A rotor boom, a 7075 tube of 31.75 mm with a 29.35 mm bore, is weakened by a 16 mm cable hole in its top at x 641 and a 3.2 mm hole below it, close to where it is held. A sleeve grips the boom from x 656 to 712, located by a 4 mm dowel from above at x 684 that ends 12.7 mm above the boom's axis. A hard landing pushes up with 180 N at x -18, the cables along the boom need a clear circle of 23 mm, and the reinforcement wanted here is built 80 times a year.

At the cable hole the landing makes 180 × 659 mm = 119 N m. The bare tube would see about 250 MPa beside the hole, and the hole's edge can raise that about threefold, past 7075's yield of some 500.

An inner tube of the same alloy, 29.2 mm outside and 25.4 mm inside, brings the figure down to about 125 MPa. Its 1.9 mm wall is thicker than the boom's own, and the cables still pass. It is turned from thick tube so that it slides in with 0.075 mm a side for adhesive.

It runs from x 590 to 710. That gives 43 mm of bond ahead of the hole, and behind it the liner reaches through nearly all of the sleeve, where the load leaves the boom.

The cable holes are repeated in it, and a 4.1 mm hole takes the dowel, which also pins the liner. The outer edges are chamfered 0.5 mm for entry.

The model, in build123d:

```python
"""Boom liner. Bonded in the boom, it carries the front rotor's moment past the cable hole and into the pylon"""

from build123d import *

CUT = Mode.SUBTRACT
X = Vector(1, 0, 0)
Z = Vector(0, 0, 1)
LEAD_IN = 0.5
WING_X = 595
POWER_X = 46
BOOM_D = 31.75
PYLON_X = (684, 808)
BOOM_PLUG_X = WING_X + POWER_X
BOOM_PLUG_D = 16
COAX_HOLE = 3.2
LINER_X = (590, 710)
LINER_D = 29.2
LINER_BORE = 25.4
DOWEL_D = 4


def rod(start, end, d, mode=Mode.ADD):
    """A round bar, or with CUT a hole, between two points."""
    way = Vector(end) - Vector(start)
    add(Solid.make_cylinder(d / 2, way.length, Plane(start, z_dir=way)), mode=mode)


def tube(d, wall, start, end):
    rod(start, end, d)
    rod(start, end, d - 2 * wall, CUT)


def lead_in(part, d, size=LEAD_IN):
    """Chamfers the round edges of that diameter."""
    chamfer([e for e in part.edges().filter_by(GeomType.CIRCLE) if abs(2 * e.radius - d) < 0.01], size)


LINER_HOLES = [(BOOM_PLUG_X, Z, BOOM_PLUG_D), (BOOM_PLUG_X, -Z, COAX_HOLE), (PYLON_X[0], Z, DOWEL_D + 0.1)]

with BuildPart() as liner:
    tube(LINER_D, (LINER_D - LINER_BORE) / 2, X * LINER_X[0], X * LINER_X[1])
    lead_in(liner, LINER_D)
    for x, way, d in LINER_HOLES:
        rod((x, 0, 0), X * x + way * BOOM_D, d, CUT)

result = liner.part
```
